- Joins a robot's forearm roll joint to its wrist and houses the wrist-bend drive. Datum: wrist centre; y is the bend axis, z points to the hand.
- Roll hub, top at z −123.5: 34 mm recess; on a 42 mm circle six M3 threads and five 4 mm pins, 6.5 proud. Leads rise at −y.
- A lug circles at 32.9 to 35 mm radius, up to 2.7 above the hub; stop it at +y against 12 N m. The forearm's end, 0.5 above the hub's top, turns under the foot.
- Drive: 56 x 46 mm, axis at z −80, output face y −18, four M3 threads behind on 38 mm; a 62 mm ring surrounds its front. Two plugs, 15.6 mm wide, reach 31.5 mm from its axis toward ±z.
- Separate cover from y −30.5 outward, on four M3 screws and two 4 mm pins; it carries the wrist's other bearing.
- Bearing holder: 23 mm body, 40 mm flange from y 36.3, two M3 screws 31 mm apart along x.
- The wrist sweeps 44 mm about y within y ±23, 39 mm out to ±36.
- With the wrist unbent, the hand swings 90° to each side about x; when it is bent, the controller keeps the swing within 20 to 45°. Unbent, its flange passes 46 mm from the wrist centre, its arm beside the cheek from x 29.5.
- Load: 3 kg, 140 mm out, plus 0.8 kg of wrist and hand. Indoors; 100 yearly.

The drive has to go in from −y, so this piece has only one cheek, at +y, and is open on the other side for the cover. It is printed in PETG lying on that cheek, so bending runs along the layers.

The cheek is 7.5 mm thick. Side load of 3.8 kg, or 37 N, acts 40 mm above its root: 37 × 40 / (54 × 7.5² / 6) = 3 MPa. The bearing holder's flange is let into its inner face and screwed to two inserts.

At the foot a spigot centres the fork in the hub. The screws bear on a 6 mm floor and are reached from above. The five pins take 12 / (5 × 0.021) = 114 N each, in reamed holes.

The lug runs in a ring groove under the foot. It meets a 4 mm steel dowel in an 11.7 mm deep hole, since a printed stop of that size would see 28 MPa in shear, about all that PETG holds. The drive's rear screws clamp 7 mm of wall, and a bored seat holds the ring at its front.

The part in FreeCAD (millimetres):

```python
"""Wrist fork. z = 0 lies 235 below the wrist centre, the brief's datum; the axes run the same way."""

import math
import FreeCAD as App
import Part
from FreeCAD import Vector

FOREARM = 235
CLEAR = {2: 2.4, 3: 3.4, 4: 4.5}  # clearance holes
SINK_D = 6.9  # 90 degree countersink for ISO 10642 M3
INSERT_L = 4  # heat-set inserts, in holes 1 wider than their thread
LEAD_IN = 0.5
SEAT_TIGHT = 0.08
WASHER_D = 9
DOWEL_D = 4
DOWEL_TIGHT = 0.03
SMALL_D, SMALL_L = 56, 46  # DM-J4310 mounting sizes
OUTPUT_PROUD = 1
REAR_PCD = 38
REAR_GRIP = 7
PLUG_W = 15.6
BORE_PLAY = 0.5
ROLL_BORE = 50
ROLL_OD = 65
SLEEVE_D = 70
SLEEVE_TOP = 19
RECESS_D = 34
HUB_TOP = 19.5
LINK_PCD = 42
LINK_DOWELS = range(60, 360, 60)
LINK_DOWEL_HOLE = 10
WAY_W = 9.6
PAD_D, PAD_H, SPIGOT_H, LINK_FLOOR = 54, 1, 1.5, 6
PLUG_WAY_X = 32.2
PLUG_WAY_W = 16.4
SEAM = 0.5
STOP_PLAY = 0.4
RIM_LUG_H = {"base turn": 3.8, "forearm roll": 3.2}  # height of the lug that runs in the groove under the foot and meets a steel stop there; this part uses the forearm roll's
KEY_L = 20
STOPS = {"base turn": (0, 32.5, KEY_L), "forearm roll": (180, 33.5, DOWEL_D)}  # each one's angle and radius on the hub, and its width
STOP_DOWEL_HOLE = 11.7
J5_Z = 92
FOREARM_TOP = J5_Z + HUB_TOP + SEAM
WRIST_FOOT = FOREARM_TOP + SEAM
J6_Z = 155
J6_Y = -18
WRIST_Y, WRIST_GAP, WRIST_SPLIT, WRIST_THROAT = 44.5, 37, -30.5, 195
WRIST_TURNED = [(38.6, WRIST_FOOT), (42.5, 135), (46, 152), (57, 192), (57, 265)]
WRIST_FRONT = [(42, 110), (36, 197), (27, 205), (27, 259, 24)]
WRIST_BEVEL = [(-40, -33, 150), (-36, 15, 196), (-24, -33, 198)]  # three points of the slanted face on each side
WRIST_SLOTS = [((-14, -45), (WRIST_SPLIT, WRIST_SPLIT + 4), (132, 143)), ((-32, -45), (-21.5, -18), (120, 139))]  # x, y, z of the two slots on the +y side of the seam
COVER_SCREWS, COVER_DOWEL, COVER_DOWEL_IN = [(8, 119.2), (21.5, 127)], (15, 120.5), (6, 4)  # x, z, mirrored; a dowel's length in fork and cover
PIN_W = 5
CUP_D, CUP_FLANGE_D, CUP_FLANGE_T, CUP_LIP, CUP_PCD = 23, 40, 2.5, 0.7, 31  # traps the fork's bearing, which holds the wrist both ways along the bend axis
PIN_RELIEF_D, WRIST_CAP_D = 17, 12.6
CRANK_SLEEVE_D = 62
CRANK_SKIRT = 2
CRANK_STEP = -OUTPUT_PROUD - CRANK_SKIRT - SEAM
FLANGE_Z = (46, 52)


def shift(x, y, z):
    return App.Placement(Vector(x, y, z), App.Rotation())


def about_x(angle):
    return App.Placement(Vector(), App.Rotation(Vector(1, 0, 0), angle))


def about_z(angle):
    return App.Placement(Vector(), App.Rotation(Vector(0, 0, 1), angle))


HERE = App.Placement()
ON_Y = about_x(-90)
OVER = about_x(180)
BACK_Y = about_x(90)
FAR = 80


def polar(r, angle):
    return r * math.cos(math.radians(angle)), r * math.sin(math.radians(angle))


def ring_of(frame, pcd, count, z):
    """Places on a hole circle, to either side of the frame's x axis."""
    return at_angles(frame, pcd, [(k + 0.5) * 360 / count for k in range(count)], z)


def at_angles(frame, pcd, angles, z):
    return [frame * shift(*polar(pcd / 2, angle), z) for angle in angles]


def mirrored(half):
    return half + [(-p[0], *p[1:]) for p in reversed(half)]


def outline(corners):
    """A face in the XZ plane through corners (x, z)."""
    points = [Vector(c[0], 0, c[1]) for c in corners]
    return Part.Face(Part.makePolygon(points + points[:1]))


def turned(profile, place=HERE):
    """Revolves (r, z) corners about the place's z axis; the profile is closed along that axis."""
    corners = [(0, profile[0][1]), *profile, (0, profile[-1][1])]
    solid = outline(corners).revolve(Vector(0, 0, 0), Vector(0, 0, 1), 360)
    return solid.transformed(place.toMatrix())


def rod(place, d, start, end):
    return Part.makeCylinder(d / 2, end - start, Vector(0, 0, start)).transformed(place.toMatrix())


def block(x, y, z, place=HERE):
    box = Part.makeBox(abs(x[1] - x[0]), abs(y[1] - y[0]), abs(z[1] - z[0]), Vector(min(x), min(y), min(z)))
    return box.transformed(place.toMatrix())


def across(width):
    return -width / 2, width / 2


def seat(place, d, floor, mouth):
    """A bore from its floor to its mouth, with a lead-in."""
    out = math.copysign(1, mouth - floor)
    return turned([(d / 2, floor), (d / 2, mouth - out * LEAD_IN), (d / 2 + LEAD_IN, mouth), (d / 2 + LEAD_IN, mouth + out * 0.1)], place)


def countersunk(places, grip, reach=0.5):
    profile = [(CLEAR[3] / 2, -grip), (CLEAR[3] / 2, (CLEAR[3] - SINK_D) / 2 - 0.1), (SINK_D / 2, -0.1), (SINK_D / 2, reach)]
    return [turned(profile, p) for p in places]


def insert_holes(places, m, depth, length=INSERT_L):
    holes = [rod(p, m + 1, -length, 0.2) for p in places]
    if depth > length:
        holes += [rod(p, m + 0.3, -depth, -length) for p in places]
    return holes


def washered(places, grip, reach):
    """Holes for M3 screws whose captive washers bear at these places."""
    return [rod(p, CLEAR[3], -grip, 0) for p in places] + [rod(p, WASHER_D + 0.6, 0, reach) for p in places]


def dowel_holes(places, depth):
    """In plastic, from these places down."""
    return [seat(p, DOWEL_D - DOWEL_TIGHT, -depth, 0) for p in places]


def sunk(places, depth):
    return [p * shift(0, 0, -depth) for p in places]


J5_AT = shift(0, 0, J5_Z) * about_z(-90)
J6_AT = shift(0, J6_Y, J6_Z) * BACK_Y * about_z(90)
WRIST_AT = shift(0, 0, FOREARM)


def rear_screws(drive, length, wall):
    return ring_of(drive * OVER, REAR_PCD, 4, length + wall)


def link_screws(drive):
    return ring_of(drive, LINK_PCD, 6, HUB_TOP + LINK_FLOOR)


def link_dowels(drive):
    """The mouths of their holes in the link."""
    return [p * OVER for p in at_angles(drive, LINK_PCD, LINK_DOWELS, HUB_TOP)]


def stop_mouth(joint, drive):
    """Where the steel stop enters the link; x runs along the groove."""
    angle, r, _ = STOPS[joint]
    return drive * about_z(angle) * shift(r, 0, HUB_TOP + PAD_H) * about_z(90) * OVER


STOP_DOWEL_AT = stop_mouth("forearm roll", J5_AT)
COVER_AT = [shift(x, WRIST_SPLIT - 3, z) * BACK_Y for x, z in mirrored(COVER_SCREWS)]
COVER_DOWELS = [shift(x, WRIST_SPLIT, z) * BACK_Y for x, z in mirrored([COVER_DOWEL])]
CUP_AT = WRIST_AT * ON_Y * shift(0, 0, WRIST_GAP - CUP_LIP)
CUP_HOLES = [p * OVER for p in at_angles(HERE, CUP_PCD, (0, 180), 0)]
CUP_SCREWS = [CUP_AT * p for p in CUP_HOLES]


def roll_foot(drive):
    """The pad and spigot by which a link stands on a roll hub."""
    pad = rod(drive, PAD_D, HUB_TOP, HUB_TOP + PAD_H)
    spigot = turned([(RECESS_D / 2 - 0.6, HUB_TOP - SPIGOT_H), (RECESS_D / 2 - 0.1, HUB_TOP - SPIGOT_H + LEAD_IN), (RECESS_D / 2 - 0.1, HUB_TOP)], drive)
    return pad.fuse(spigot)


def roll_foot_holes(drive, reach):
    """The holes and cable way of that foot."""
    holes = washered(link_screws(drive), LINK_FLOOR, reach)
    holes += dowel_holes(link_dowels(drive), LINK_DOWEL_HOLE)
    holes.append(block((ROLL_BORE / 2 - PLUG_W - 0.9, ROLL_BORE / 2), across(WAY_W), (HUB_TOP - SPIGOT_H, HUB_TOP + LINK_FLOOR + min(reach, 30)), drive))  # passes a plug
    return holes


def stop_groove(joint, drive):
    """The way of the housing's lug under a link."""
    top = SLEEVE_TOP + RIM_LUG_H[joint] + STOP_PLAY
    outer = rod(drive, SLEEVE_D + 2 * STOP_PLAY, HUB_TOP, top)
    return outer.cut(rod(drive, ROLL_OD, HUB_TOP - 1, top + 1))


def wrist_skin(front, y):
    skin = turned(WRIST_TURNED)
    prism = outline(mirrored(front)).extrude(Vector(0, y[1] - y[0], 0))
    prism.translate(Vector(0, y[0], 0))
    _, top, radius = front[-1]
    tips = [e for e in prism.Edges if abs(e.CenterOfMass.z - top) < 0.01 and abs(e.CenterOfMass.y - sum(y) / 2) < 0.01]
    skin = skin.common(prism.makeFillet(radius, tips))
    # the cheek's tip is thinned for the hand's flange to pass
    swept = block((-FAR, FAR), (-FAR, FAR), (FOREARM, FOREARM + FAR))
    swept = swept.cut(Part.makeCylinder(FLANGE_Z[0] - 0.4, 2 * FAR, Vector(-FAR, 0, FOREARM), Vector(1, 0, 0)))
    return skin.cut(swept)


def bevel(side):
    """All that lies outside the slanted face."""
    a, b, c = (Vector(side * x, y, z) for x, y, z in WRIST_BEVEL)
    inward = (b - a).cross(c - a) * side
    place = App.Placement(a, App.Rotation(Vector(0, 0, 1), inward))
    return block((-4 * FAR, 4 * FAR), (-4 * FAR, 4 * FAR), (-4 * FAR, 0), place)


def pin_seat(side, d):
    return [
        seat(WRIST_AT * side, d - SEAT_TIGHT, WRIST_GAP + PIN_W, WRIST_GAP),
        rod(WRIST_AT * side, PIN_RELIEF_D, WRIST_GAP, WRIST_GAP + PIN_W + 0.6),
    ]


rear = J6_Y + SMALL_L
fork = wrist_skin(WRIST_FRONT, (WRIST_SPLIT, WRIST_Y))
fork = fork.fuse(roll_foot(J5_AT)).removeSplitter()

cuts = [
    block((-FAR, FAR), (-FAR, WRIST_GAP), (WRIST_THROAT, FOREARM + FAR)),
    bevel(1),
    bevel(-1),
    rod(J6_AT, SMALL_D + BORE_PLAY, -SMALL_L, 0),
    seat(J6_AT, CRANK_SLEEVE_D - SEAT_TIGHT, CRANK_STEP, J6_Y - WRIST_SPLIT),
    block(across(2 * PLUG_WAY_X), across(PLUG_WAY_W), (-SMALL_L, FAR), J6_AT),
    rod(shift(0, 0, J6_Z) * ON_Y, SMALL_D + 7, rear - 11, rear),  # cable way round the actuator
    block(across(50), (-23, 25), (J6_Z, WRIST_THROAT)),
    block(across(22), (0, WRIST_GAP - 1), (J6_Z + 24, WRIST_THROAT)),
]
cuts += roll_foot_holes(J5_AT, FAR)
cuts.append(stop_groove("forearm roll", J5_AT))
cuts += dowel_holes([STOP_DOWEL_AT], STOP_DOWEL_HOLE)
cuts.append(block(across(WAY_W), (-25, 27), (WRIST_FOOT + 7.5, J6_Z)))
cuts += [block(*slot) for slot in WRIST_SLOTS]
cuts += countersunk(rear_screws(J6_AT, SMALL_L, REAR_GRIP), REAR_GRIP, 12)
cuts += insert_holes(sunk(COVER_AT, 3), 3, 6)
cuts += dowel_holes(COVER_DOWELS, COVER_DOWEL_IN[0] + SEAM)
cuts += pin_seat(ON_Y, CUP_D)
cuts.append(rod(CUP_AT, CUP_FLANGE_D + 0.6, 0, CUP_FLANGE_T))
cuts += insert_holes(sunk(CUP_SCREWS, CUP_FLANGE_T), 3, INSERT_L)
cuts.append(rod(CUP_AT, WRIST_CAP_D + 0.6, 0, FAR))

for tool in cuts:
    fork = fork.cut(tool)

result = fork.removeSplitter()
Part.show(result)
```
